A tin robot needs a roof between its torso and its head. Take the torso's middle at the height of its top edge as datum, with y rearward and z up, in mm.

- The torso's outline is (±23, 18.5), (±23, −18.5) and a crease at (0, −25). Its top edges turn in as ledges 0.25 thick that reach 2.8 inward.
- The ledges have notches 3.24 wide at y = ±12.6 on both sides, and on each front face 17 from the crease. They start about 1.2 inside the outline and are open outward.
- The head's neck is a square tube, 25 outside with 3 mm corners, whose lower edge stands at z = 4. It has tabs 3 wide and 0.25 thick at (0, ±12.25) and (±12.25, ±5).
- The 112 g robot may be picked up by its head.
- Coloured, seen from above, used indoors.
- 20,000 pieces a year.

The neck wants a flat seat at 4 mm and the torso a rim at 0, so the roof is hipped: a flat top with slopes down to a low skirt. Slopes on every side meet at corners that cannot be folded from one sheet. It is therefore a shallow draw in 0.25 mm DC01 steel, printed flat, then restruck, trimmed and pierced. Its outer edges have a 1.3 mm radius.

The flat is 26 mm wide, so the neck stands 0.5 mm inside its sides. Six slots, 3.24 mm wide, take the neck's tabs, which fold underneath.

The rim sits 0.8 mm inside the torso's outline, so it lands on the ledges. Six tabs of 3 mm go down through the notches and fold under the ledges, four at the sides and two in front. The rear edge has none and simply rests. Lifting by the head puts about 1.1 N on the six tabs together.

The model, in FreeCAD:

```python
"""Deck."""

import math
import FreeCAD as App
import Part
from FreeCAD import Vector

tin = 0.25
fold_r = 0.15  # inside radius of tabs folded by hand
tab_w = 3  # a tab's width
slot_play = 0.12  # each side of a tab
draw_on = 4  # a drawn wall runs on past its rim by this much until it is trimmed
torso_x, torso_y, prow_y = 23, 18.5, 25  # half width, half depth at the sides, depth to the chest's crease
deck_inset, deck_h, deck_skirt, deck_r = 0.8, 4, 0.3, 1.3
deck_flat = 13  # half width of the seat for the neck
deck_tab_y, deck_tab_at = 12.6, 17
neck = 12.5
neck_tab_y = 5
UP, DOWN = Vector(0, 0, 1), Vector(0, 0, -1)
SIDES = (1, -1)


def edge_of(a, b):
    """The direction from a to b, and the normal on its left."""
    along = (b - a).normalize()
    return along, UP.cross(along)


def inset(points, by):
    """An anticlockwise polygon with every side moved in."""
    moved = []
    for before, here, after in zip(points[-1:] + points, points, points[1:] + points[:1]):
        n1, n2 = edge_of(before, here)[1], edge_of(here, after)[1]
        moved.append(here + (n1 + n2) * (by / (1 + n1.dot(n2))))
    return moved


def root(at, onward, side):
    """Where a flange or tab leaves a sheet: the middle of the edge, on the face toward which it folds."""
    return App.Placement(at, App.Rotation(onward.cross(side), onward, side, "ZXY"))


def tab(place, through, t, lap, width=tab_w, corner=0.7):
    """A tab that passes through so much sheet and is folded down on its far face."""
    straight = through - fold_r
    x = -width / 2
    end = fold_r + lap
    inner, outer = straight + fold_r, straight + fold_r + t
    c = math.sqrt(0.5)

    def on_bend(r):
        return Vector(x, straight + r * c, fold_r - r * c)

    section = Part.Wire([
        Part.LineSegment(Vector(x, 0, 0), Vector(x, straight, 0)).toShape(),
        Part.Arc(Vector(x, straight, 0), on_bend(fold_r), Vector(x, inner, fold_r)).toShape(),
        Part.LineSegment(Vector(x, inner, fold_r), Vector(x, inner, end)).toShape(),
        Part.LineSegment(Vector(x, inner, end), Vector(x, outer, end)).toShape(),
        Part.LineSegment(Vector(x, outer, end), Vector(x, outer, fold_r)).toShape(),
        Part.Arc(Vector(x, outer, fold_r), on_bend(fold_r + t), Vector(x, straight, -t)).toShape(),
        Part.LineSegment(Vector(x, straight, -t), Vector(x, 0, -t)).toShape(),
        Part.LineSegment(Vector(x, 0, -t), Vector(x, 0, 0)).toShape(),
    ])
    bent = Part.Face(section).extrude(Vector(width, 0, 0))
    # the far corners
    corners = [e for e in bent.Edges if abs(e.CenterOfMass.z - end) < 1e-4 and abs(e.Length - t) < 1e-4]
    return bent.makeFillet(corner, corners).transformed(place.toMatrix())


def slot(place, t, width=tab_w, behind=slot_play, before=0, deep=2, play=slot_play):
    """The opening for the tab at that root; it may run further behind the tab, and start before the root."""
    opening = Part.makeBox(width + 2 * play, before + deep, play + t + behind,
                           Vector(-width / 2 - play, -before, -t - behind))
    return opening.transformed(place.toMatrix())


def shell_of(form):
    """A drawn shell: its form less the same form one sheet in, cut off at the rim, z = 0."""
    above = Part.makeBox(2 * torso_x, 2 * prow_y, deck_h + 1, Vector(-torso_x, -prow_y, 0))
    return form(0).cut(form(tin)).common(above)


torso_plan = [
    Vector(-torso_x, torso_y, 0),
    Vector(-torso_x, -torso_y, 0),
    Vector(0, -prow_y, 0),
    Vector(torso_x, -torso_y, 0),
    Vector(torso_x, torso_y, 0),
]


def on_chest(side, from_crease, inward, z):
    """A point of one half of the chest, so far inside its outer face, and that half's inward normal."""
    along, left = edge_of(Vector(0, -prow_y, 0), Vector(side * torso_x, -torso_y, 0))
    return Vector(0, -prow_y, z) + along * from_crease + left * (side * inward), left * side


def deck_tabs(z):
    inward = deck_inset + tin
    at_sides = [root(Vector(s * (torso_x - inward), y, z), DOWN, Vector(-s, 0, 0))
                for s in SIDES for y in (-deck_tab_y, deck_tab_y)]
    return at_sides + [root(at, DOWN, normal) for at, normal in (on_chest(s, deck_tab_at, inward, z) for s in SIDES)]


def deck_form(depth):
    """The hipped roof of the deck, so far under its outer face."""
    eaves = inset(torso_plan, deck_inset + deck_r)
    tip_y = deck_flat * (1 + (prow_y - torso_y) / torso_x)
    seat = [
        Vector(-deck_flat, deck_flat, 0),
        Vector(-deck_flat, -deck_flat, 0),
        Vector(0, -tip_y, 0),
        Vector(deck_flat, -deck_flat, 0),
        Vector(deck_flat, deck_flat, 0),
    ]
    rings = [[p + UP * z for p in points]
             for points, z in ((eaves, -draw_on), (eaves, deck_skirt), (seat, deck_h - deck_r))]
    outlines = [rings[0], rings[-1]]
    for low, high in zip(rings, rings[1:]):
        for i in range(len(low)):
            outlines.append([low[i - 1], low[i], high[i], high[i - 1]])
    faces = [Part.Face(Part.makePolygon(points + points[:1])) for points in outlines]
    form = Part.makeSolid(Part.Shell(faces))
    return form.makeOffsetShape(deck_r - depth, 1e-4, inter=True, join=0)


def neck_tabs(z):
    """The neck's three front tabs; the three at the rear lie half a turn on."""
    return [root(Vector(0, tin - neck, z), DOWN, Vector(0, 1, 0))] + [
        root(Vector(s * (neck - tin), -neck_tab_y, z), DOWN, Vector(-s, 0, 0)) for s in SIDES]


def deck_slots():
    return [slot(App.Placement(Vector(0, 0, 0), App.Rotation(UP, turn)) * p, tin, before=0.5, deep=1)
            for p in neck_tabs(deck_h) for turn in (0, 180)]


deck = shell_of(deck_form)
deck = deck.cut(deck_slots())
deck = deck.fuse([tab(p, tin, tin, lap=1.2) for p in deck_tabs(0)]).removeSplitter()

result = deck
Part.show(result)
```
